- Rotating end of a small outrunner motor: joins shaft, magnet ring and propeller.
- Datum: the face that the propeller sits on; heights go toward the stator, in mm.
- Propeller: two M2 screws 5 apart, whose tips reach 3.0 high.
- Shaft: 2.02 at its seat, pressed in.
- Lower bearing: inner ring 2 x 2.8, its face at 3.7; thrust goes into it.
- Steel flux ring: bore 16.1, outside 17.6, from 2.3 to 8.2. It must run true.
- Twelve magnets, 3.2 wide and 0.8 thick, are bonded inside the ring from 3.6 up, evenly spaced.
- Fixed parts: coils from 3.2 up, between radii 4.1 and 6.1; stator 14 across from 3.9 up.
- 23 mN·m, 2.5 N thrust, up to 45,000 rpm; the coils need cooling air.
- Four per aircraft, 40,000 a year.

Run-out is the enemy at 45,000 rpm, so the outside, the ring's seat and the shaft's bore are turned in one chucking. The steel ring carries the magnetic flux, so the bell itself can be light: 7075-T6, milled, tapped and anodised after turning.

A spigot 16.08 mm across pilots the ring over 2.3 mm, with 0.02 mm of play. Its top 1 mm is slotted into a comb, 3.3 mm a slot, which spaces the twelve magnets without a jig. Inside, the comb has a radius of 7.4 mm and clears the stator by 0.4 mm.

The back wall ends at 2.6 mm, 0.6 mm short of the coils. A boss only 2.7 mm across goes on to the bearing, so it touches the inner ring and nothing else.

Three wide and three narrow windows leave six spokes, each spanning 10°. They let air through to the coils and take weight off the rotor. The front slopes back from a 9.2 mm hub face.

The model, in build123d:

```python
"""Bell. The face that the propeller sits on lies at z = 23, and z rises toward the stator: take 23 off for the brief's heights."""

import functools
import math
from build123d import *

BELL_D, RING_BORE, RING_SPAN, BELL_RIM = 17.6, 16.1, (25.3, 31.2), 24.9
BELL_FACE, BELL_BACK, BELL_HUB_D, BELL_BOSS_D = 23, 25.6, 9.2, 2.7
BELL_WINDOWS, WINDOW_R = ((60, 68), (0, 32)), (4.9, 7.3)
MAGNET, MAGNET_PLAY = (4.6, 3.2, 0.8), 0.1  # length, width, thickness; the air gap comes to 0.23
MAGNET_Z, COMB_R, COMB_TOP, SPIGOT_PLAY = RING_SPAN[1] - MAGNET[0], 7.4, 27.6, 0.02  # a comb on the bell pilots the ring and spaces the magnets
TUBE_Z = 26.7
POLES = 12
SHAFT_D = 2
PROP_SCREWS = 5


def outline(points):
    """The corners in anticlockwise order."""
    turn = sum(a[0] * b[1] - b[0] * a[1] for a, b in zip(points, [*points[1:], points[0]]))
    return points if turn > 0 else points[::-1]


def turned(profile):
    """A solid of revolution about z from its (radius, z) corners."""
    with BuildPart() as part:
        with BuildSketch(Plane.XZ):
            Polygon(*outline(profile), align=None)
        revolve(axis=Axis.Z)
    return part.part


@functools.cache
def bell_windows():
    """Three wide and three narrow windows between six spokes."""
    inner, outer = WINDOW_R
    with BuildSketch() as windows:
        for middle, width in BELL_WINDOWS:
            with BuildSketch(mode=Mode.PRIVATE) as window:
                a = math.radians(width / 2)
                Polygon((0, 0), (12 * math.cos(a), -12 * math.sin(a)), (12 * math.cos(a), 12 * math.sin(a)), align=None)
                Circle(outer, mode=Mode.INTERSECT)
                Circle(inner, mode=Mode.SUBTRACT)
                fillet(window.vertices(), 0.9)
            add([Rot(Z=middle + 120 * k) * window.sketch for k in range(3)])
    return windows.sketch


bore, spigot = SHAFT_D / 2, (RING_BORE - SPIGOT_PLAY) / 2
with BuildPart() as bell:
    add(turned([(bore, BELL_FACE), (BELL_HUB_D / 2, BELL_FACE), (BELL_D / 2 - 0.8, BELL_RIM), (BELL_D / 2, BELL_RIM), (BELL_D / 2, RING_SPAN[0]), (spigot, RING_SPAN[0]),
                (spigot, COMB_TOP - 0.15), (spigot - 0.15, COMB_TOP), (COMB_R, COMB_TOP), (COMB_R, BELL_BACK), (BELL_BOSS_D / 2, BELL_BACK), (BELL_BOSS_D / 2, TUBE_Z), (bore, TUBE_Z)]))
    with BuildSketch(Plane.XY.offset(MAGNET_Z)):
        with PolarLocations(spigot, POLES):
            Rectangle(3, MAGNET[1] + MAGNET_PLAY)
    extrude(amount=COMB_TOP - MAGNET_Z, mode=Mode.SUBTRACT)
    with BuildSketch(Plane.XY.offset(BELL_FACE)):
        add(bell_windows())
        with GridLocations(PROP_SCREWS, 0, 2, 1):
            Circle(1)
    extrude(amount=BELL_BACK - BELL_FACE, mode=Mode.SUBTRACT)

result = bell.part
```
